To hold a drone's folding arm open or folded, a spring has to click into notches in the arm's hub and let go when a hand pushes with about 2 N, 38 mm from the hinge. Taking the hinge axis as datum, with x along the open arm and y toward its open stop, the hub has a radius of 5.7 mm and a V notch with flanks at 42° to its middle line, rounded to 0.9 mm, that stands at 120° from x in both end positions, with its sharp root, before rounding, at x −1.8, y 3.7 when the arm is open and at x −2.3, y 3.4 when it is folded, so that the spring's nose bears on one flank only and presses the arm against its stop; the spring's mount is a fixed key 1.8 wide, 7.2 long and 2.8 high, with round ends, centred at x −18.2, y −4.2 and lying along x, in a gap 4.55 mm high. Each drone has four, so 400,000 a year are made, and they must keep their force at 0 to 40 °C.

The spring is lifted at every fold and stays lightly loaded in between. Acetal suits that: it is springy, slides well on the hub and can be injection moulded in one piece with its eye.

The leaf is 1.6 mm thick and 4.4 high, with about 13.7 mm free. Its nose has a radius of 0.8 mm and would rest 5.2 mm from the hinge, so passing the hub's rim lifts it 5.7 + 0.8 − 5.2 = 1.3 mm. With a modulus of 2,800 MPa that gives 1.5 × 2,800 × 1.6 × 1.3/13.7² = 47 MPa, under acetal's yield of about 65, and a force of about 6 N.

The shank is cut back by up to 0.4 mm near the nose, so that only the nose touches the hub. The inner corner there has a 0.5 mm fillet, because folding pulls on the nose.

The eye's slot is 1.71 mm wide and grips the 1.8 mm key.

The model, in CadQuery:

```python
"""Detent leaf. A leaf along x, whose eye sits on a key of the frame. It is drawn unloaded; the hub's notch holds its nose lifted by about 0.45 mm.

The origin is the centre of the key's round end nearer the hinge, at x -15.5, y -4.2 from the hinge axis, at half the leaf's height.
The leaf's x is turned by 40 degrees from the open arm's x, toward the open stop.
"""

import math
import cadquery as cq

CRUSH = 0.09
LEAF_T = 1.6
LEAF_H = 4.4
LEAF_L = 15.5
LEAF_ANGLE = 40
KNEE_L = 1.6
KNEE_R = 0.5
NOSE_R = 0.8
LEAF_RELIEF = (5, 0.4)
KEY_W = 1.8
KEY_L = 7.2
EYE_W = 3.6


def polar(radius, angle):
    return radius * math.cos(math.radians(angle)), radius * math.sin(math.radians(angle))


knee, face = LEAF_L - NOSE_R, -LEAF_T / 2  # the shank tapers toward the knee, so that only the nose touches the hub
leaf = (
    cq.Workplane("XY")
    .moveTo(0, LEAF_T / 2)
    .lineTo(LEAF_L, LEAF_T / 2)
    .tangentArcPoint((LEAF_L + NOSE_R, 0), relative=False)
    .lineTo(LEAF_L + NOSE_R, -KNEE_L)
    .tangentArcPoint((knee, -KNEE_L), relative=False)
    .lineTo(knee, face + LEAF_RELIEF[1])
    .lineTo(knee - LEAF_RELIEF[0], face)
    .lineTo(0, face)
    .close()
    .extrude(LEAF_H / 2, both=True)
    .edges("|Z")
    .edges(cq.selectors.NearestToPointSelector((knee, face + LEAF_RELIEF[1], 0)))
    .fillet(KNEE_R)
)

middle = cq.Workplane("XY", origin=(*polar((KEY_L - KEY_W) / 2, 180 - LEAF_ANGLE), 0))
eye = middle.slot2D(KEY_L - KEY_W + EYE_W, EYE_W, 180 - LEAF_ANGLE).extrude(LEAF_H / 2, both=True)
key = middle.slot2D(KEY_L - CRUSH, KEY_W - CRUSH, 180 - LEAF_ANGLE).extrude(LEAF_H, both=True)

detent = (
    leaf.union(eye)
    .edges("|Z")
    .edges(
        cq.selectors.NearestToPointSelector((EYE_W / 2, LEAF_T / 2, 0))
        + cq.selectors.NearestToPointSelector((EYE_W / 2, -LEAF_T / 2, 0))
    )
    .fillet(0.5)
    .cut(key)
)
rims = [edge for side in detent.faces("|Z").vals() for wire in side.innerWires() for edge in wire.Edges()]

result = detent.newObject(rims).chamfer(0.2)
```
